- Closes the rear of a small joint motor and is the face that bolts to the customer's bracket.
- Datum: the housing's rear face, 42 mm across. Angles from +x.
- Housing: three lugs bored to 28.5 mm, free for 1 mm of depth; M2 threads, 4.3 mm deep, on a 32.5 mm circle at 90°, 210° and 330°.
- Bracket: flat, with a 20 mm centring bore 2 mm deep. Four M3 screws on a 36 mm circle, first at 45°, pass into the housing.
- A driver chip, 7 × 5 mm, lies centred at (7.2, 4.7) with its top 1 mm below the datum. A soft pad, 8 × 6 × 2 mm, carries its heat and should be squeezed to 1.6 mm.
- A plug socket inside a 12 mm radius rises to 0.2 mm below the datum.
- The bracket face may lie up to 4 mm above the datum.
- Passes 0.45 N m and about 10 W into the bracket. Indoor use; 3,000 a year.

The cover lies between housing and bracket, so it has to be flat, concentric and a good conductor. It is turned from 6061-T6 bar, drilled, and anodised black.

The plate is 2 mm thick. On the bracket side a ring 20 mm across and 1.5 mm high stays clear of the 2 mm bore's bottom. On the other side a 28.44 mm spigot, 1 mm deep, centres on the lugs with 0.06 mm of play. The spigot is hollow, 26.5 mm inside, which leaves room for the plug socket.

The three M2 holes are countersunk to 4.8 mm. A standard 3.6 mm head then sits 0.5 mm below the surface, and the bracket lies flat. The four M3 holes are 3.2 mm clearance, so the bracket screws clamp cover and housing together.

A milled nest, 8.3 × 6.3 mm and 0.6 mm deep, keeps the pad in place and sets its 1.6 mm gap. It leaves 1.4 mm of metal above.

The part in CadQuery (millimetres):

```python
"""Cover. Rear cover and mounting face; z = 0 lies on the base."""

import math
import cadquery as cq

BODY_D = 42
HEAD_H = 1
CAP_H = 4
SLEEVE_H = 13.2
SEAM = 0.4  # running gap between sleeve and base
BASE_H = 9.4
COVER_T, COVER_CHAMFER = 2, 0.5
RING_D, RING_BORE, RING_H, RING_CHAMFER = 20, 16, 1.5, 0.2  # the ring centres the motor in its host
EDGE = 0.1  # broken edge at a seam
M2_CLEAR = 2.2
M3_CLEAR = 3.2
MOUNT_PCD, MOUNT_COUNT, MOUNT_ANGLE = 36, 4, 45  # rear face: 4 x M3
COVER_PCD, COVER_COUNT, COVER_ANGLE, COUNTERSINK_D = 32.5, 3, 90, 4.8
BOARD_DEPTH = 3
PILOT_D, PILOT_BORE, PILOT_H, PILOT_PLAY = 28.5, 26.5, 1, 0.06  # the cover centres on three lugs
BOARD_T = 1
CHIP_H = 1
BRIDGE_AT = (7.2, 4.7)
PAD_W = 6
PAD_L = 8
PAD_GAP = 1.6
PAD_CORNER = 1.5
NEST_PLAY = 0.15  # round the pad in its nest in the cover
Z_CAP = HEAD_H
Z_SLEEVE = Z_CAP + CAP_H
Z_COVER = Z_SLEEVE + SLEEVE_H + SEAM + BASE_H
Z_BOARD = Z_COVER - BOARD_DEPTH
Z_PAD = Z_BOARD + BOARD_T + CHIP_H
R = BODY_D / 2
NEST_DEPTH = Z_PAD + PAD_GAP - Z_COVER


def polar(radius, angle):
    return radius * math.cos(math.radians(angle)), radius * math.sin(math.radians(angle))


def hole_circle(pcd, count, angle=0):
    return [polar(pcd / 2, angle + 360 * k / count) for k in range(count)]


MOUNT_HOLES = hole_circle(MOUNT_PCD, MOUNT_COUNT, MOUNT_ANGLE)
COVER_HOLES = hole_circle(COVER_PCD, COVER_COUNT, COVER_ANGLE)


def turned(points):
    """A turned outline, given as (radius, z)."""
    return cq.Workplane("XZ").polyline(points).close().revolve(360, (0, 0, 0), (0, 1, 0))


pilot, top, c = (PILOT_D - PILOT_PLAY) / 2, COVER_T + RING_H, RING_CHAMFER
cover = turned([
    (0, 0), (PILOT_BORE / 2, 0), (PILOT_BORE / 2, -PILOT_H), (pilot - c, -PILOT_H), (pilot, c - PILOT_H), (pilot, 0),
    (R - EDGE, 0), (R, EDGE), (R, COVER_T - COVER_CHAMFER), (R - COVER_CHAMFER, COVER_T),
    (RING_D / 2, COVER_T), (RING_D / 2, top - c), (RING_D / 2 - c, top), (RING_BORE / 2 + c, top), (RING_BORE / 2, top - c),
    (RING_BORE / 2, COVER_T), (0, COVER_T)])

nest = (  # nest for the thermal pad
    cq.Workplane("XY", origin=(*BRIDGE_AT, 0))
    .box(PAD_L + 2 * NEST_PLAY, PAD_W + 2 * NEST_PLAY, NEST_DEPTH, centered=(True, True, False))
    .edges("|Z").fillet(PAD_CORNER + NEST_PLAY)
)

result = (
    cover.cut(nest)
    .copyWorkplane(cq.Workplane("XY", origin=(0, 0, COVER_T)))
    .pushPoints(MOUNT_HOLES).cskHole(M3_CLEAR, M3_CLEAR + 2 * EDGE, 90)
    .pushPoints(COVER_HOLES).cskHole(M2_CLEAR, COUNTERSINK_D, 90)
)
```
